Forty thousand of these carrying handles are needed a year, for two kinds of cooking vessel. Each fits a plate with two level 9.7 mm holes, 104 mm apart. The plate is 2 mm thick there, and its front face is 147 mm from the vessel's axis. The vessel's wall behind has an outside diameter of 302 mm and must not be touched.

A rim 318 mm across overhangs the holes, 21.5 mm above them on one vessel and 37 mm on the other. Fingers in a cloth need 30 mm clear of it, and nothing may reach more than 235 mm from the axis. The worst lift is 140 N, near a hot burner, with daily washing.

Bent rod gives grip and legs in one piece with no joints to clean. In 9.5 mm 304, each leg carries 70 N at a lever of 60 mm, which is 50 MPa and far below yield.

The legs run out level for 26 mm, so they are straight where they pass through the plate. They then climb at 41° for 45 mm, which raises the hand about 30 mm further from the burner. The grip ends up 43 mm clear of the rim, and its outside is 212 mm from the axis. Between the legs there is 94 mm for the hand.

Each end goes 2.5 mm past the plate's front face. It comes out 0.5 mm behind for a weld all round and still clears the wall by about 1.2 mm. Chamfers of 0.5 mm help the ends find their holes.

All four bends share an 18 mm radius, so one former makes them.

The model, in OpenSCAD:

```openscad
/*
Side handle.

The origin is midway between the plate's two holes, level with its front face there,
147 mm from the vessel's axis. x points away from the vessel and z up.
*/

$fn = 96;

ROD_D = 9.5;
ROD_BEND = 18; // on the centre line
LEG_Y = 52; // half the distance between the legs
LEG_LEVEL = 26; // from the plate's front to the first corner
LEG_SLOPED = 45; // and on to the grip's corner
LEG_RISE = 41; // degrees
LEG_SUNK = 2.5; // each end goes so far past the plate's front face and is welded behind the plate
END_CHAMFER = 0.5;

knee_setback = ROD_BEND * tan(LEG_RISE / 2); // from the first corner to where its bend starts
eps = 0.01;

// Starts at the origin along x and turns towards y.
module bend(angle) {
    translate([0, ROD_BEND, 0])
        rotate(-90)
            rotate_extrude(angle = angle)
                translate([ROD_BEND, 0])
                    circle(d = ROD_D);
}

// Puts the origin at the first corner, with x up the slope.
module on_slope() {
    translate([LEG_LEVEL, 0, 0])
        rotate([0, -LEG_RISE, 0])
            children();
}

module level_end() {
    length = LEG_SUNK + LEG_LEVEL - knee_setback + eps;

    translate([-LEG_SUNK, 0, 0])
        rotate([0, 90, 0])
            hull() {
                cylinder(d = ROD_D - 2 * END_CHAMFER, h = length);
                translate([0, 0, END_CHAMFER])
                    cylinder(d = ROD_D, h = length - END_CHAMFER);
            }
}

module leg() {
    level_end();

    translate([LEG_LEVEL - knee_setback, 0, 0])
        rotate([90, 0, 0])
            bend(LEG_RISE);

    on_slope() {
        translate([knee_setback - eps, 0, 0])
            rotate([0, 90, 0])
                cylinder(d = ROD_D, h = LEG_SLOPED - ROD_BEND - knee_setback + 2 * eps);
        translate([LEG_SLOPED - ROD_BEND, 0, 0])
            bend(90);
    }
}

module grip() {
    on_slope()
        translate([LEG_SLOPED, 0, 0])
            rotate([90, 0, 0])
                cylinder(d = ROD_D, h = 2 * (LEG_Y - ROD_BEND + eps), center = true);
}

module rod() {
    union() {
        for (side = [0, 1])
            mirror([0, side, 0])
                translate([0, -LEG_Y, 0])
                    leg();
        grip();
    }
}

rod();
```
